A toothed belt 50 mm wide must not walk off its pulley, so each end of the pulley gets a rim that guides the belt's edge and leads it back in. The pulley's teeth are 54 mm long and measure 70.1 mm over their tips, and at each end a round seat of 60 mm stands 2.1 mm out beyond them; the pulley turns at 151 rpm indoors, in dust and hose water. The rim must stand at least 2 mm above the teeth. At two to a pulley, that makes 2,400 a year.

A belt edge pushes lightly and rubs, so thin sheet will do: 1.5 mm DC01, laser cut as a flat ring, flared in a press tool and tumbled to take off the edges that would cut the belt. Left bare, the sheet rusts in hose water and its rough face wears the belt's edge, so the rim is zinc plated, 8 µm thick, after tumbling. The coat narrows the bore by 0.016 mm, out of 0.2 mm of play on the seat.

The bore is 60.2 mm and drops over the 60 mm seat. From there to about 67 mm the ring stays flat. It lies against the ends of the teeth, and the pulley's edge can be staked over it without screws.

Beyond the bend it leans outward by 20°, so a belt that wanders meets a slope and not a sharp corner. The outside is 75 mm, which stands 2.45 mm above the teeth. The bend has an inner radius of 1.5 mm, equal to the sheet's thickness, which soft DC01 takes without cracking.

CAD program (CadQuery, mm):

```python
"""Pulley rim."""

from math import cos, radians, sin, tan
import cadquery as cq

RIM_D = 75
RIM_T = 1.5
RIM_SEAT = 60
RIM_FLAT, RIM_FLARE = 68, 20  # from this diameter the rims flare out to lead the belt in, as in ISO 5294

RIM_BORE = RIM_SEAT + 0.2  # as cut; the zinc, 0.008 thick, takes 0.016 of this play


def rim_section(bore, outside):
    """z = 0 against the teeth."""
    flare = radians(RIM_FLARE)
    edge = (outside - RIM_FLAT) / 2 * tan(flare)
    # both bends share the centre (bend, 2 * RIM_T)
    bend = RIM_FLAT / 2 - 2 * RIM_T * tan(flare / 2)
    return (
        cq.Workplane("XZ")
        .moveTo(bore / 2, 0)
        .lineTo(bend, 0)
        .tangentArcPoint((bend + 2 * RIM_T * sin(flare), 2 * RIM_T * (1 - cos(flare))), relative=False)
        .lineTo(outside / 2, edge)
        .lineTo(outside / 2, edge + RIM_T / cos(flare))
        .lineTo(bend + RIM_T * sin(flare), RIM_T * (2 - cos(flare)))
        .tangentArcPoint((bend, RIM_T), relative=False)
        .lineTo(bore / 2, RIM_T)
        .close()
    )


result = rim_section(RIM_BORE, RIM_D).revolve(360, (0, 0, 0), (0, 1, 0))
```
